- Upright that supports one end of a sliding table's base, beside a saw's cabinet.
- The base's underside is 690 mm above the floor. A plate 10 mm thick lies between it and this part.
- Below, a plate 8 mm thick has its underside 42 mm above the floor and holds a levelling foot on the leg's axis.
- The base's underside is flat for 39 mm to one side of the axis, and further to the other.
- Load: 3 kN downwards. 500 N on the far end of the table gives 2.1 kN, as it acts 1444 mm beyond the cabinet's bracket and the leg stands 346 mm from it; the rest is for the table's own weight.
- Knocks of 300 N at the foot, from any side.
- Workshop floor, wood dust. 1200 a year.

The weight alone asks for little: 3 kN on about 455 mm² of steel is 7 MPa. The knocks at the foot decide the section, because they bend the leg over its whole height.

A rectangular tube of 40 x 80 x 2 mm resists them in both directions. In its weaker direction, 300 N x 680 mm on 6.4 cm³ gives 32 MPa, and the tube bends by about 1 mm. The 80 mm side lies across the base and reaches about as far as its flat on the narrower side.

The tube is bought in lengths and sawn square to 630 mm, which is what the two plates and the foot leave of the 690 mm. It has no holes, since the plates are welded to its ends and carry all the fastenings. They also close the tube against dust. Mild steel welds well, and the finished leg is powder coated.

The part in OpenSCAD (millimetres):

```openscad
// Leg. z = 0 is the tube's lower end, 50 mm above the floor; x runs along the table's base.

$fn = 96;

LEDGE_Z = 690;
LEG_FOOT_Z = 42;
SOLE_T = 8;
TUBE_T = 2;
LEG_TOP_T = 10;

eps = 0.01;

module centred(width, height, radius) {
    offset(r = radius)
        square([width - 2 * radius, height - 2 * radius], center = true);
}

module tube(width, height, wall, length) {
    difference() {
        linear_extrude(length)
            centred(width, height, 1.5 * wall);
        translate([0, 0, -eps])
            linear_extrude(length + 2 * eps)
                centred(width - 2 * wall, height - 2 * wall, wall / 2);
    }
}

module leg() {
    tube(40, 80, TUBE_T, LEDGE_Z - LEG_TOP_T - LEG_FOOT_Z - SOLE_T);
}

leg();
```
